A small cast cover closes a window in the back of a robot's elbow. Oil mist and splashes must stay out, and users may hang brackets on the cover, so it should sit firmly.

Measured in mm from the cover's centre:

- the cover's edge is 54 by 88, with corners of radius 8;
- four M3 screws pass at (−18, ±38.5) and (16, ±38.5);
- the window reaches from −20 to 21 across and from −29 to 25 along, in a flat milled face;
- the cover's wall is 2.2 thick at the edge, and the seam should close to 0.65.

The cover is removed now and then for service. Temperature is 5 to 40 °C. Output is 4,000 a year.

Neighbouring screws are at most 77 mm apart, so the cover can press on solid rubber without bowing much. Nitrile rubber stands the oil and gives a firmer seat than foam, which suits a cover that carries brackets.

The sheet is 0.8 mm thick and closes to 0.65, a squeeze of 19%.

Its outside matches the cover's 54 by 88 mm edge, so nothing shows or catches. The frame is 4.5 mm wide, about twice the cover's wall, which allows for some misplacing. Round each 3.4 mm screw hole it widens to a radius of 4.9 mm, so rubber seals all round the screw. The middle stays open and clears the whole window.

The part is flat and the same everywhere in thickness, so a simple cutting die makes it from sheet.

CAD program (FreeCAD, mm):

```python
"""Elbow gasket. The cover's centre lies at x = -29, y = 0."""

import math
import FreeCAD as App
import Part
from FreeCAD import Vector

WALL = 4.5
RUBBER_SHEET = 0.8
CLEAR = {3: 3.4, 4: 4.5, 5: 5.5, 6: 6.6, 10: 11}


def box_rim(u0, u1, v0, v1, r):
    """A rim is a list of circles (u, v, radius), anticlockwise, joined by their tangents."""
    return ((u0 + r, v0 + r, r), (u1 - r, v0 + r, r), (u1 - r, v1 - r, r), (u0 + r, v1 - r, r))


def tangents(rim, grow=0):
    """Start, middle and end of each arc of a rim."""
    normals = [math.atan2(b[1] - a[1], b[0] - a[0]) - math.acos((a[2] - b[2]) / math.dist(a[:2], b[:2])) for a, b in zip(rim, rim[1:] + rim[:1])]
    arcs = []
    for (u, v, r), come, go in zip(rim, normals[-1:] + normals[:-1], normals):
        sweep = (go - come) % math.tau
        arcs.append([Vector(u + (r + grow) * math.cos(come + f * sweep), v + (r + grow) * math.sin(come + f * sweep), 0) for f in (0, 0.5, 1)])
    return arcs


def outline(rim, grow=0):
    arcs = tangents(rim, grow)
    edges = []
    for a, b in zip(arcs, arcs[1:] + arcs[:1]):
        edges += [Part.Arc(*a).toShape(), Part.LineSegment(a[2], b[0]).toShape()]
    return Part.Face(Part.Wire(edges))


rim = box_rim(-56, -2, -44, 44, 8)
screw = 3
inset = 5.5
sheet = Vector(0, 0, RUBBER_SHEET)

# Each screw's place, and the way from it out through the rim
rim_screws = [(u, side * (44 - inset), side) for u in (-47, -13) for side in (-1, 1)]

# A tongue from the rim in to each screw
r, flare = screw / 2 + 3.4, 4
lugs = [outline(((u, v, r), (u, v + 14 * side, r + flare))).extrude(sheet) for u, v, side in rim_screws]

# What the rim and its screw bosses leave open
opening = outline(rim, -WALL).extrude(sheet)
for lug in lugs:
    opening = opening.cut(lug)

gasket = outline(rim).extrude(sheet).cut(opening)
for u, v, _ in rim_screws:
    gasket = gasket.cut(Part.makeCylinder(CLEAR[screw] / 2, RUBBER_SHEET + 2, Vector(u, v, -1)))

result = gasket.removeSplitter()
Part.show(result)
```
